- Joins a drone's outer arm to its fold joint, and carries the clamp that locks the joint open.
- Datum: the fold point on the arm's axis; x outward, y toward the hinge pin, z up.
- Pin: 10 mm, along z at y = 22, between the inner half's ears, 56.2 mm apart there. Flanged bushes, 12 mm outside and 8 mm long with a 2 mm flange, turn on it.
- Inner half: a trough of 29.03 mm radius supports this part from the −y side, x = 43 to 79.
- Arm: 50 mm tube from x = 40 outward, M5 cross bolt along y at x = 90; changeable without heat or adhesive.
- Clamp, centred at x = 66: a jaw 9.4 mm wide on a 6 mm pin at (y 2, z −42), and a lever with sides 20.7 mm apart on a 6 mm pin at (y 30, z 34). It pulls about 1.5 kN.
- Wires and a 12 mm hose pass through.
- Motor thrust of 540 N upward at x = 582. 8,000 a year.

I cast it in A380, so that sleeve, barrel and clamp arms come as one piece. A slide forms the socket; its bore, the pins' holes and the bolt hole are machined.

The sleeve is 58 mm outside, so it beds in the trough, and 50.2 mm inside. Bending peaks at the clamp: 540 × 0.516 = 279 N m, over 8,400 mm³, gives 33 MPa. A 3 mm slit, 21 mm long, lets the cross bolt close the mouth on the tube. It lies underneath, because in flight the tube pries at the top.

Toward the fold, the sleeve runs without a step into a hollow nose and two cheeks. The cheeks end in a round barrel for the bushes, whose flanges run on the ears. The nose is open at the back, so wires and hose pass between the bushes when the arm folds.

Two 5 mm plates, 10 mm apart, form the clamp's base. The jaw swings between them and the lever straddles them, and each of the two pins is held in both plates.

CAD program (CadQuery, mm):

```python
"""Outer hinge. A slit sleeve for the outer arm, a round nose and a bushed barrel that shut the inner half's fold side, and a double half ring for the clamp's jaw and lever."""

import math
import cadquery as cq

BOTH = (1, -1)
FINE = 0.6
SNUG = {4: 4.2, 5: 5.2, 6: 6.2}  # for bolts in shear
PIN_OFFSET = 22
SLEEVE_D = 58
SOCKET_D = 50.2
MOUTH = 40
OUTER_END = 100
OUTER_BOLTS = (90,)
CHEEK_IN = 28
BARREL_R = 13.5
NOSE_R = 25.5
NOSE_SWELL, NOSE_ROOM, CHEEK_END = (16.5, 29), (21.7, 20), 50  # stations; half width and height of the wires' way
SLIT_W = 3
OUTER_SLIT = 21
CLAMP_AT = 66
JAW_PIN = (2, -42)
LEVER_PIN = (30, 34)
BUSH_D = 12
BUSH_L = 8
BUSH_FLANGE = 2


def above_and_below(half):
    return half + [(u, -v, r) for u, v, r in reversed(half)]


def slope(angle):
    return math.tan(math.radians(angle))


def outline(points):
    """A closed sketch through (u, v) corners; a third number rounds that corner."""
    corners = [cq.Vector(p[0], p[1], 0) for p in points]
    sketch = cq.Sketch().face(cq.Wire.makePolygon(corners, close=True))
    for u, v, radius in (p for p in points if len(p) > 2 and p[2] > 0):
        sketch = sketch.reset().vertices(cq.selectors.NearestToPointSelector((u, v, 0))).fillet(radius)
    return sketch.reset()


def pad(points, plane, start, length):
    """Extrudes an outline from a plane's offset along its normal."""
    return cq.Workplane(plane).workplane(offset=start).placeSketch(outline(points)).extrude(length)


BOLT_PAD = SLEEVE_D / 2 + 1.5


def sleeve_slit():
    """On the underside only: in flight the tube pries at the top of the sleeve's mouth"""
    return cq.Workplane("YZ", origin=(OUTER_END, 0, -27)).rect(SLIT_W, 10).extrude(-OUTER_SLIT, taper=FINE)


BARREL_BACK, RIB_BACK = PIN_OFFSET + BARREL_R, 44
CHEEK_PLAN = [(CHEEK_END, -11), (24, -11), (-BARREL_R, 14, BARREL_R), (-BARREL_R, BARREL_BACK, BARREL_R), (6.4, BARREL_BACK, BARREL_R), (15.5, 24.7, 16), (CHEEK_END, 12)]
NOSE_PLAN = [(-BARREL_R, 14), (MOUTH - 4, -19, 8), (MOUTH - 3.5, -40), (OUTER_END, -40), (OUTER_END, 40), (-BARREL_R, 40)]
CLAMP_BASE = [(-6, 20), (2, 37, 10), (18, 41.5, 20), (37, 41, 6.5), (37, 27.5, 1), (41, 27, 1), (RIB_BACK, 16, 20), (RIB_BACK, -30, 26), (8, -48.5, 20), (-5, -49, 6), (-6, -20)]


def hinge_window():
    """It narrows from the tube's bore to the cheeks' inner faces."""
    wide = NOSE_R - 3.2
    return cq.Workplane(obj=cq.Solid.makeCone(wide, wide - 20 * slope(12), 20, cq.Vector(MOUTH + 1, 0, 0), cq.Vector(-1, 0, 0)))


def nose_room():
    """The nose is hollow toward -y, between the bushes' bosses"""
    (wide, high), boss = NOSE_ROOM, CHEEK_IN - BUSH_FLANGE - BUSH_L
    room = (
        pad([(-40, -high - 1.2), (wide, -high, 15), (wide, high, 15), (-40, high + 1.2)], "YZ", 0, MOUTH)
        .intersect(pad([(9, -40), (MOUTH - 3.2, -40), (MOUTH - 5.5, 30), (11, 30)], "XY", -30, 60))
        .faces(">X").edges("not <Y").fillet(5)
    )
    back, front = PIN_OFFSET + 12, PIN_OFFSET + 12 - 70
    flare = boss + 70 * slope(FINE)
    between = (
        cq.Workplane("YZ")
        .polyline([(front, -flare), (back, -boss), (back, boss), (front, flare)]).close()
        .extrude(30, both=True)
        .intersect(pad([(-20, -40), (-20, 25), (-10.3, 25), (-6.5, BARREL_BACK - 3, 8), (5, BARREL_BACK - 3, 10.5), (20, 14.6), (22, -40)], "XY", -30, 60))
    )
    return room.union(between)


cheek, r = CHEEK_IN - BUSH_FLANGE + 0.1, SLEEVE_D / 2


def sleeve_flats(y):
    """The sleeve's height limits at a distance y from the middle, leaning in by the draft angle."""
    lean = y * slope(FINE)
    shift = lean * math.tan(math.atan2(34 - cheek, 18) / 2)
    return outline(above_and_below([
        (0, cheek - lean, 0),
        (MOUTH - 1 + shift, cheek - lean, 10 + lean),
        (MOUTH + 17 + shift, 34 - lean, 0),
        (OUTER_END + 5, 34 - lean, 0),
    ]))


part = (
    cq.Workplane("XZ", origin=((CHEEK_END - 24) / 2, 0, 0))
    .rect(CHEEK_END + 24, 2 * cheek)
    .extrude(40, both=True, taper=FINE)
    .intersect(pad(CHEEK_PLAN, "XY", -40, 80))
)

# the sleeve runs into nose and cheeks without a step, flattened where it passes between the ears
flats = (
    cq.Workplane("XZ")
    .placeSketch(
        sleeve_flats(40).moved(cq.Location(cq.Vector(0, 0, -40))),
        sleeve_flats(0),
        sleeve_flats(40).moved(cq.Location(cq.Vector(0, 0, 40))),
    )
    .loft(ruled=True)
)
sleeve = (
    cq.Workplane("XY")
    .placeSketch(outline([(4, 0), (4, NOSE_R), (NOSE_SWELL[0], NOSE_R, 6), (NOSE_SWELL[1], r, 10), (OUTER_END, r, 1.5), (OUTER_END, 0)]))
    .revolve(360, (0, 0, 0), (1, 0, 0))
    .intersect(pad(NOSE_PLAN, "XY", -40, 80))
    .intersect(flats)
)
part = part.union(sleeve).cut(nose_room())

clamp_base = pad(CLAMP_BASE, "YZ", 40, 50)
for x in (CLAMP_AT - 10, CLAMP_AT + 5):
    rib = cq.Workplane("XZ", origin=(x + 2.5, 0, 0)).rect(5, 120).extrude(50, both=True, taper=FINE)
    part = part.union(rib.intersect(clamp_base))

for x in OUTER_BOLTS:
    for s in BOTH:
        height = BOLT_PAD - 22
        boss = cq.Solid.makeCone(6.5, 6.5 - height * slope(5), height, cq.Vector(x, s * 22, 0), cq.Vector(0, s, 0))
        part = part.union(cq.Workplane(obj=boss))

socket = (
    cq.Workplane("XY")
    .polyline([(OUTER_END, 0), (OUTER_END, SOCKET_D / 2 + 0.6), (OUTER_END - 0.6, SOCKET_D / 2), (MOUTH, SOCKET_D / 2), (MOUTH, 0)]).close()
    .revolve(360, (0, 0, 0), (1, 0, 0))
)
part = part.cut(socket)

part = part.cut(cq.Workplane("XY", origin=(0, PIN_OFFSET, 0)).circle(BUSH_D / 2).extrude(CHEEK_IN - BUSH_FLANGE, both=True))
for x in OUTER_BOLTS:
    part = part.cut(cq.Workplane("XZ", origin=(x, 0, 0)).circle(SNUG[5] / 2).extrude(BOLT_PAD, both=True))
part = part.cut(cq.Workplane("YZ", origin=(CLAMP_AT, 0, 0)).pushPoints([JAW_PIN, LEVER_PIN]).circle(5.98 / 2).extrude(10, both=True))

part = part.cut(hinge_window()).cut(sleeve_slit())

result = part
```
